Needed: 120 a year of the shelf that carries folded clothes and a small drawer case inside a wardrobe cabinet. Measure x from the cabinet's centreline and y back from its front face.

- The posts leave 1,300 mm between them. At each end the shelf drops into a ledge 20 mm wide and 9 mm deep, and its top must be flush.
- Screws of 3 mm, with countersunk heads, go into the ledges at x = ±640, y = 110 and 450.
- The doors' backs are at y = 28, the back panel at y = 548.
- Three upright partitions, 20 mm thick, stand on it at x = 0 and ±275.5, from y = 41 to 509. They must be located sideways.
- Two stiffening rails, 20 x 40 mm and 1,258 mm long, are fixed beneath.
- Load: 300 N spread, plus a 60 N case.

With two rails beneath to take the bending, the shelf itself can be thin. Plywood of 9 mm fills the ledge flush and doesn't move with the seasons, so rails and partitions can be glued to it. It measures 1,298 x 507 mm, which leaves 1 mm at each end and 1 mm at the back panel.

The partitions stand in three housings, 20.2 mm wide and 3 mm deep, which leave 6 mm of board below. The router enters each one through the front edge, so the housing is full width there. It stops about 27 mm short of the back edge, and its round end lies behind the partition, which needs no shaping.

Four 3.4 mm screw holes are countersunk, so no head catches the clothes. All the routing is done from the top face, in one setting.

The part in CadQuery (millimetres):

```python
"""Drawer shelf. The origin is the middle of its underside, 293.5 mm behind the cabinet's front face; y runs back and z up."""

import cadquery as cq

WIDTH = 1400
DEPTH = 560
POST = 50  # also the depth of the rail at the cabinet's back that stops the drawers
SPAN = WIDTH - 2 * POST
FIT = 0.2
PANEL_BACK = 12
BOARD = 9
CLEAR = 1
LEDGE = 20
SHELF_FRONT = 40
SHELF_W, SHELF_D = SPAN - 2 * CLEAR, DEPTH - PANEL_BACK - CLEAR - SHELF_FRONT
SHELF_Y = SHELF_FRONT + SHELF_D / 2
SCREW = 3
SCREW_CLEAR = 3.4
SCREW_PITCH = 340
SHELF_SCREWS = [(x * (SPAN - LEDGE) / 2, (DEPTH + y * SCREW_PITCH) / 2 - SHELF_Y) for x in (-1, 1) for y in (-1, 1)]
DRAWER_W = 254
DRAWER_D = DEPTH - POST - SHELF_FRONT
DRAWER_PLAY = 0.75
DRAWER_Y = SHELF_FRONT + DRAWER_D / 2  # the middle of a shut drawer, and of the partitions
DIVIDER_T, HOUSING = 20, 3
DIVIDER_PITCH = DRAWER_W + 2 * DRAWER_PLAY + DIVIDER_T

CASE_SLOTS = [(x * DIVIDER_PITCH, DRAWER_Y - SHELF_Y) for x in (-1, 0, 1)]


def make_shelf():
    return (
        cq.Workplane("XY")
        .rect(SHELF_W, SHELF_D)
        .extrude(BOARD)
        .faces(">Z")
        .workplane()
        .pushPoints(SHELF_SCREWS)
        .cskHole(SCREW_CLEAR, 2 * (SCREW + FIT), 90)
    )


# Round-ended housings, in which the partitions stand at their full thickness
slot_width = DIVIDER_T + FIT
result = (
    make_shelf()
    .faces(">Z")
    .workplane()
    .pushPoints(CASE_SLOTS)
    .slot2D(DRAWER_D + slot_width, slot_width, 90)
    .cutBlind(-HOUSING)
)
```
